The keel of a small sailing boat is a 60 x 8 mm steel plate that slopes 25 degrees aft as it goes down, and it needs a streamlined cover over its lower half. Take as datum the point where the plate's axis leaves the hull. An upper cover ends on a plane square to the plate, 260 mm down its axis; level with that point it is a symmetrical foil 250 mm long and 21 mm thick, its nose 90 mm ahead of the plate's axis. The ballast bulb's flat top lies 447 mm below the datum, 48 mm wide, from 127 to 350 mm aft. The plate carries the ballast; the cover only meets about 20 N of side force from the water. It lives in the sea. Two are needed a year, and the printer takes 350 mm.

Since the steel does the bending, this piece only has to hold a shape, and a light print will do: ASA with three walls and 15% infill, sealed with paint against seawater. It stands on the joint face, which comes out flat to meet the upper cover, and is about 286 mm tall that way.

The foil tapers in straight lines to a chord of 200 mm and a thickness of 18 at the bulb, inside the flat's length and width, with 0.2 mm left for glue. The trailing edge is 2 mm thick, because a sharp one would print badly and chip. A slot of 60.4 x 8.4 mm runs right through, so the cover slides along the plate and filled epoxy takes up the play. The thinnest cover over the slot, at the tip, is about 3.5 mm.

CAD program (build123d, mm):

```python
"""Lower fin.

The part's origin is the datum, and its z axis runs up the plate, so the joint face is on top, at z = -260; it prints the other way up.
FIN_ROOT, FIN_TIP and SPAR_X are measured on the upright boat, x aft and z up, where the datum is x = -338, z = 519.
"""

import math
from build123d import *

GLUE_GAP = 0.1
PRINT_PLAY = 0.4  # between a printed seat and what slides into it
FIN_ROOT = (-445, 305, 24, 519)  # leading edge, chord, thickness, height
FIN_TIP = (-205, 200, 18, 72)
FOIL_TAIL = 2
SPAR_W, SPAR_T, SPAR_SWEEP, SPAR_X, SPAR_PLAY = 60, 8, 25, -338, PRINT_PLAY
SPAR_HEAD = 170
FIN_SPLIT = -260


def foil(leading_edge, chord, thickness, z):
    """A NACA four-digit section with a blunt trailing edge."""
    shape = lambda s: 5 * (0.2969 * math.sqrt(s) - 0.126 * s - 0.3516 * s**2 + 0.2843 * s**3 - 0.1036 * s**4)
    side = [(leading_edge + chord * s, (thickness - 0.3 * FOIL_TAIL) * shape(s) + FOIL_TAIL / 2 * s) for s in (0.01, 0.04, 0.1, 0.2, 0.35, 0.55, 0.78, 1)]
    points = [Vector(x, -y, z) for x, y in side[::-1]] + [Vector(leading_edge, 0, z)] + [Vector(x, y, z) for x, y in side]
    return Wire([Edge.make_spline(points, parameters=list(range(len(points)))), Edge.make_line(points[-1], points[0])])


SPAR = Pos(SPAR_X, 0, FIN_ROOT[3]) * Rot(0, -SPAR_SWEEP, 0)


def spar_slot():
    return Solid.make_box(SPAR_W + SPAR_PLAY, SPAR_T + SPAR_PLAY, 1000, Plane((-(SPAR_W + SPAR_PLAY) / 2, -(SPAR_T + SPAR_PLAY) / 2, SPAR_HEAD + 1 - 1000)))


keep = Keep.BOTTOM

with BuildPart() as fairing:
    add(SPAR.inverse() * Solid.make_loft([foil(*FIN_ROOT), foil(*FIN_TIP[:3], FIN_TIP[3] + 2 * GLUE_GAP)], ruled=True))
    split(bisect_by=Plane.XY.offset(FIN_SPLIT), keep=keep)
    add(spar_slot(), mode=Mode.SUBTRACT)

result = fairing.part
```
